Folded sheet housings, 125 high and 55 deep with 1.5 walls, cover the ends of a moving gantry. Their open ends need closing by a part that also carries two light-barrier sensors, M8 x 30, which look across the table at their partners 2.1 m away. Measured from the housing's open end and mid-height, the sensors sit 74 outside it, 48 up and 48 down. The housing's back is a 5 mm plate, with M4 screws 12 inside the end, 45 up and 45 down. One more M4 screw comes through the housing's lower wall, 12 inside and 30 from the back plate's table-side face. The part must fit all four corners, left and right. People brush against it, and it is taken off for service. The yearly need is 480.

Four corners at 480 a year justify one mould, provided one shape fits them all. So the cap is symmetrical about mid-height and has screw points in both its upper and lower walls; turned over, it serves the other hand.

It is a hollow ABS box that stands 88 out, flush with the housing's three walls and 3.5 behind the table-side face of its back plate, with a plug that reaches 24 inside. Both taper by 1° from the seam, and the core tapers one way, so the mould opens in a straight pull. The visible side walls come out at 4.4 to 4.7 mm, which takes a knock, and the plug thins to about 2 at its tip. Inside corners are rounded.

The housing leaves 122 between its upper and lower walls. Paint or a tight fold would jam a plug of that height, so it is 121.4 high at the seam, for 0.3 of play on each side.

The holes for sensors and screws run across the pull. Moulding them would need slides, so they are drilled in a jig. The wall on which the sensors seat leans 1° with the draft, which would turn a beam 37 mm aside over 2.1 m. So each sensor hole is also spot-faced from outside in the jig, 12 across and square to the hole. The draft would tilt the sensors' nuts inside, and the whole cap on the back plate, by the same 1°. So the mould forms a flat under each nut and at each back screw; these run along the pull and need no slides. The 5.6 holes take press-in brass M4 inserts, because threads in ABS would wear out with repeated service.

The model, in OpenSCAD:

```openscad
// Housing cap.

$fn = 96;
eps = 0.01;

SIDES = [-1, 1];
SWITCH_D = 8;
ARM_T = 5;
HOUSING_W = 55;
HOUSING_H = 125;
HOUSING_T = 1.5;
NOSE_L = 88;
NOSE_PLUG = 24;
NOSE_R = 6;
NOSE_WALL = 2.5;
NOSE_SCREW = 12;
NOSE_SCREW_DZ = 45;
LIGHT_X = 74;
LIGHT_DZ = 48;
INSERT_D = 5.65;
INSERT_DEPTH = 5;
DRAFT = 1;
NOSE_CORE_R = 4;  // inside the cap
NOSE_FLOOR_R = 2;

HOUSING_GAP = HOUSING_T + 0.3;
HOUSING_SCREW_Y = 30;
NOSE_Y = [ARM_T, HOUSING_W - HOUSING_GAP];  // the plug, where it leaves the cap
NOSE_HALF = HOUSING_H / 2 - HOUSING_GAP;
NOSE_FLOOR = NOSE_L - NOSE_WALL - 1;
NOSE_SLOPE = tan(DRAFT);
LIGHT_SEAT_D = 12;  // square seats for a sensor's head outside and its nut inside, and their levels in y
LIGHT_SEAT = ARM_T - HOUSING_T + (LIGHT_X + LIGHT_SEAT_D / 2 + 1) * NOSE_SLOPE;
NUT_SEAT = ARM_T + NOSE_WALL + (NOSE_PLUG + LIGHT_X + LIGHT_SEAT_D / 2) * NOSE_SLOPE;

// The far end of a drafted corner's profile, as [radius, height].
function corner_end(r, length, fillet) =
    fillet == 0
        ? [[r - length * NOSE_SLOPE, length]]
        : let (core = r - (length - fillet) * NOSE_SLOPE - fillet / cos(DRAFT), steps = 24)
          [for (i = [0 : steps])
              let (a = DRAFT + (90 - DRAFT) * i / steps)
              [core + fillet * cos(a), length - fillet + fillet * sin(a)]];

// A rounded oblong in y, z that narrows as it runs along x from 0.
// fillet rounds its far end; lead extends its near end.
module drafted(y, half, r, length, fillet = 0, lead = 0) {
    hull()
        for (cy = [y[0] + r, y[1] - r], s = SIDES)
            translate([0, cy, s * (half - r)])
                rotate([90, 0, 90])
                    rotate_extrude()
                        polygon(concat(
                            [[0, -lead], [r + lead * NOSE_SLOPE, -lead]],
                            corner_end(r, length, fillet),
                            [[0, length]]
                        ));
}

// A cylinder that runs along +y from a point.
module hole_y(d, point, depth) {
    translate(point)
        rotate([-90, 0, 0])
            cylinder(d = d, h = depth);
}

// The seam is x = 0, and the plug reaches into the housing; it fits either way up.
module nose_form() {
    drafted([ARM_T - HOUSING_T, HOUSING_W], HOUSING_H / 2, NOSE_R, NOSE_L, fillet = NOSE_R - 2);
    mirror([1, 0, 0])
        drafted(NOSE_Y, NOSE_HALF, NOSE_R - HOUSING_T, NOSE_PLUG, lead = eps);
}

module nose_shell() {
    difference() {
        nose_form();
        translate([-NOSE_PLUG, 0, 0])
            drafted([NOSE_Y[0] + NOSE_WALL, NOSE_Y[1] - NOSE_WALL], NOSE_HALF - NOSE_WALL,
                    NOSE_CORE_R, NOSE_PLUG + NOSE_FLOOR, fillet = NOSE_FLOOR_R, lead = eps);
    }
}

difference() {
    union() {
        nose_shell();

        // flats that bear on the back plate
        for (s = SIDES)
            translate([-NOSE_PLUG, ARM_T, s * NOSE_SCREW_DZ - 8])
                cube([NOSE_PLUG + eps, 2, 16]);

        // flats under the sensors' nuts
        for (s = SIDES)
            translate([LIGHT_X, NUT_SEAT - 1, s * LIGHT_DZ])
                cube([LIGHT_SEAT_D + 2, 2, LIGHT_SEAT_D], center = true);
    }

    for (s = SIDES) {
        // inserts
        hole_y(INSERT_D - 0.05, [-NOSE_SCREW, ARM_T - eps, s * NOSE_SCREW_DZ], INSERT_DEPTH + eps);
        translate([-NOSE_SCREW, HOUSING_SCREW_Y, s * (NOSE_HALF - INSERT_DEPTH / 2)])
            cylinder(d = INSERT_D - 0.05, h = INSERT_DEPTH, center = true);

        hole_y(SWITCH_D + 0.5, [LIGHT_X, 0, s * LIGHT_DZ], 12);
        hole_y(LIGHT_SEAT_D, [LIGHT_X, 0, s * LIGHT_DZ], LIGHT_SEAT);  // spot-faces
    }
}
```
